A toy's handset holds two D cells end to end in a sheet-steel trough. Each cell needs a holder that keeps it in place when the handset is dropped or opened upside down, yet lets a child's parent press it in and pull it out by hand.
- Cell: 34.2 mm across, 61.5 mm long, 140 g. A fibre sheet, 0.5 mm thick, wraps it and lies between cell and holder.
- Trough, inside: the floor is flat for 23.6 mm. Facets then rise at 54° to side walls 41.4 mm apart. The shut lid's inside lies 44.4 mm above the floor.
- The holder sits on the floor and is welded to it, 22 mm from where the cells meet.
- It must not cut the fibre as the cell goes in.
- Cells may leak, so it should resist corrosion.
- 120,000 a year.

The holder has to open for the cell and close again many times, next to cells that may leak. That settles 301 stainless spring strip, 0.4 mm thick and 14 mm wide, blanked and wrapped on a multi-slide.

It goes round the cell in flats: one on the floor, then two up each side, at 45° and upright. Flats touch the wrapped cell along known lines, where a plain curve would touch wherever its spring-back left it. The clip is 36 mm wide at its sides, so each arm has 2.7 mm to move before it meets the trough's wall.

Above the cell's middle, each arm leans in by 30° and then flares out for 2 mm. The mouth is about 29 mm against the 35.2 mm of cell and fibre, so the cell snaps in. The flare guides it and turns the strip's edge away from the fibre. The bends have a 2 mm inside radius, and the strip's corners are rounded by 1.5 mm.

By itself the clip holds the cell upside down, but not in a drop. Each arm gives about 1.3 N per mm at the mouth, so the cell comes out at about 2 N, or 4 N with friction, against its weight of 1.4 N. A 1 m drop onto the lid that is stopped within 10 mm loads the cell with 100 times its weight, about 140 N, and throws it 9.3 mm up against the lid. A clip that held 140 N would take as much to empty by hand. So the lid's designer is asked for a pad of firm foam over each cell, 9 mm thick, 20 mm wide and 50 mm long, glued inside the lid. It leaves the cell 0.3 mm, and ends 3.6 mm above the clip, which is 31.8 mm high. Even if the blow crushes the pad to half, the cell rises only 4.8 mm. The mouth is narrowest 10.9 mm above the cell's middle, so the arms still close over the cell, and pad and clip press it back. The pad is part of the lid, and the model below has only the clip.

The part in CadQuery (millimetres):

```python
"""Cell clip."""

import math
import cadquery as cq


def tan(angle):
    return math.tan(math.radians(angle))


def polar(length, angle):
    return cq.Vector(length * math.cos(math.radians(angle)), length * math.sin(math.radians(angle)))


CELL_D = 34.2
CLIP_T = 0.4
CLIP_W = 14
CLIP_R = 2
CLIP_LIP = 30
CLIP_CREST = 1
CLIP_FLARE = 60
LINER_T = 0.5


def flat_length(*angles):
    return sum((CELL_D / 2 + LINER_T - CLIP_R) * tan(angle / 2) for angle in angles)


def strip_bends(start, legs, thick, height):
    """Arcs one after the other along a strip, at a height in its thickness, each leg given as (angle, radius, the straight after it); and where the strip ends."""
    point, way = cq.Vector(start, 0), 0
    arcs = []
    for angle, radius, straight in legs:
        offset = thick + radius if angle > 0 else -radius
        centre = point + polar(offset, way + 90)
        arcs.append([(centre + polar(height - offset, way + turn + 90)).toTuple()[:2] for turn in (0, angle / 2, angle)])
        way += angle
        point = centre - polar(offset, way + 90) + polar(straight, way)
    return arcs, (point + polar(height, way + 90)).toTuple()[:2]


def cell_clip():
    """Wraps a cell and its liner in five flats and two lips."""
    legs = (
        (45, CLIP_R, flat_length(45, 45)),
        (45, CLIP_R, flat_length(45, CLIP_LIP)),
        (CLIP_LIP, CLIP_R, flat_length(CLIP_LIP) + CLIP_CREST),
        (-CLIP_FLARE, CLIP_R, 2),
    )
    outside, outside_end = strip_bends(flat_length(45), legs, CLIP_T, 0)
    inside, inside_end = strip_bends(flat_length(45), legs, CLIP_T, CLIP_T)

    # half of the bent strip, from its middle to the tip of the lip and back
    profile = cq.Workplane("YZ").moveTo(0, 0)
    for first, middle, last in outside:
        profile = profile.lineTo(*first).threePointArc(middle, last)
    profile = profile.lineTo(*outside_end).lineTo(*inside_end)
    for first, middle, last in reversed(inside):
        profile = profile.lineTo(*last).threePointArc(middle, first)
    half = profile.lineTo(0, CLIP_T).close().extrude(CLIP_W / 2, both=True)

    # the corners of the two lips are the only edges as short as the sheet is thick
    return (
        half.mirror("XZ", union=True)
        .edges()
        .filter(lambda e: e.Length() < 1.5 * CLIP_T)
        .fillet(1.5)
    )


result = cell_clip()
```
